- The fixed core of a drone's motor: it holds windings and shaft bearings on the arm's mount.
- Datum: the mount's top face, z = 0.
- Mount: 100 mm disc, pilot 69.94 mm across and 2 mm high, four M5 x 14 screws from below on an 88 mm circle, at x = ±15.05 and y = ±41.35 mm; 8 mm of each stands above the disc. Cooling air rises through its 44 mm square opening.
- Stator: bore 72 mm, from z = 13.5 to 31.5. Its coils hang down to z = 10, outside 80 mm diameter.
- Two bearings, 15 x 32 x 9 mm, at z = 5 and 22. The lower takes the thrust; the upper must float on a 1 mm wave spring below it.
- The rotor turns above z = 32 and round the stator.
- Three 6.5 mm leads leave towards -x.
- Loads: 400 N upward, 26 N m peak torque, 31 N m tilting.
- Rain and dust; 480 a year.

Pilot, stator and bearings must share one axis, so this is a turned piece, in 6061-T6, which carries heat from the windings.

The 100 mm flange is 8 mm thick: it gives the M5 screws their full 8 mm of thread and stays 2 mm below the coils. A shoulder sets the stator's height. Above it the core is 71.94 mm across, and the stator is bonded on. Peak torque is 26 / 0.036 = 722 N over some 3,700 mm² of bond, under 0.2 MPa.

Between the bearings a web with a 28 mm bore is left standing. The lower bearing, pressed into 31.98 mm, pushes up against it with the thrust. The wave spring sits on its upper side, and the upper bearing slides in 32.01 mm.

Six curved windows, 13 mm wide, run right through between bearing seats and stator, for air. A notch 22 mm wide in the flange lets out the leads.

CAD program (CadQuery, mm):

```python
"""Motor base. Here z = 0 is the axis of the arm's tube; the mount's top face, the brief's datum, is at z = 33."""

import math
import cadquery as cq

MOUNT_TOP = 33
MOUNT_DISC_D = 100
PILOT_D = 70
PILOT_RECESS = 2.5
MOTOR_SCREW_R = 44
MOTOR_SCREW_ANGLE = 70
POCKET_CORNER = 5.5
LEAD_NOTCH = 22
STATOR_BORE = 72
STATOR_Z = 46.5
BEARING_D = 32
BEARING_WIDE = 9
BEARING_Z = (38, 55)
BEARING_SEAT = BEARING_D - 0.02
FLOATING_SEAT = BEARING_D + 0.01
BEARING_SPRING = (31.5, 27, 1)
SPRING_FLOOR = BEARING_Z[1] - BEARING_SPRING[2]
BASE_FLANGE, BASE_TOP, BASE_SHOULDER_D, BASE_WEB_BORE = 41, 64, 76, 28
BASE_WINDOWS, BASE_WINDOW_R, BASE_WINDOW_WIDE, BASE_WINDOW_ARC, BASE_NOTCH_R = 6, 26, 13, 24, 39
BASE_OUT = [(MOUNT_DISC_D / 2 - 0.5, MOUNT_TOP), (MOUNT_DISC_D / 2, MOUNT_TOP + 0.5), (MOUNT_DISC_D / 2, BASE_FLANGE - 0.5),
            (MOUNT_DISC_D / 2 - 0.5, BASE_FLANGE), (BASE_SHOULDER_D / 2, BASE_FLANGE), (BASE_SHOULDER_D / 2, STATOR_Z),
            (STATOR_BORE / 2 - 0.03, STATOR_Z), (STATOR_BORE / 2 - 0.03, BASE_TOP - 1), (STATOR_BORE / 2 - 0.6, BASE_TOP)]
RECESS_TOP = MOUNT_TOP + PILOT_RECESS
BASE_IN = [(PILOT_D / 2 + 0.5, MOUNT_TOP), (PILOT_D / 2, MOUNT_TOP + 0.5), (PILOT_D / 2, RECESS_TOP),
           (BEARING_D / 2 + 0.6, RECESS_TOP), (BEARING_SEAT / 2, RECESS_TOP + 1), (BEARING_SEAT / 2, BEARING_Z[0] + BEARING_WIDE),
           (BASE_WEB_BORE / 2, BEARING_Z[0] + BEARING_WIDE), (BASE_WEB_BORE / 2, SPRING_FLOOR), (FLOATING_SEAT / 2, SPRING_FLOOR),
           (FLOATING_SEAT / 2, BASE_TOP - 1), (BEARING_D / 2 + 0.6, BASE_TOP)]


def polar(radius, angle, across=0.0):
    c, s = math.cos(math.radians(angle)), math.sin(math.radians(angle))
    return radius * c - across * s, radius * s + across * c


def base_windows():
    inner, outer = BASE_WINDOW_R - BASE_WINDOW_WIDE / 2, BASE_WINDOW_R + BASE_WINDOW_WIDE / 2
    windows = cq.Workplane("XY")
    for k in range(BASE_WINDOWS):
        middle = k * 360 / BASE_WINDOWS + 30
        start, end = middle - BASE_WINDOW_ARC / 2, middle + BASE_WINDOW_ARC / 2
        windows = (
            windows.moveTo(*polar(outer, start))
            .threePointArc(polar(outer, middle), polar(outer, end))
            .threePointArc(polar(BASE_WINDOW_R, end, BASE_WINDOW_WIDE / 2), polar(inner, end))
            .threePointArc(polar(inner, middle), polar(inner, start))
            .threePointArc(polar(BASE_WINDOW_R, start, -BASE_WINDOW_WIDE / 2), polar(outer, start))
            .close()
        )
    return windows.extrude(BASE_TOP)


lead_notch = (
    cq.Workplane("XY")
    .center(-BASE_NOTCH_R - 30 / 2, 0)
    .rect(30, LEAD_NOTCH)
    .extrude(BASE_TOP)
    .edges("|Z")
    .fillet(POCKET_CORNER)
)

motor_screws = (
    cq.Workplane("XY")
    .rect(*polar(2 * MOTOR_SCREW_R, MOTOR_SCREW_ANGLE), forConstruction=True)
    .vertices()
    .circle(2.5)
    .extrude(BASE_TOP)
)

base = (
    cq.Workplane("XZ")
    .polyline(BASE_OUT + BASE_IN[::-1])
    .close()
    .revolve(360, (0, 0, 0), (0, 1, 0))
    .cut(base_windows())
    .cut(lead_notch)
    .cut(motor_screws)
)

result = base
```
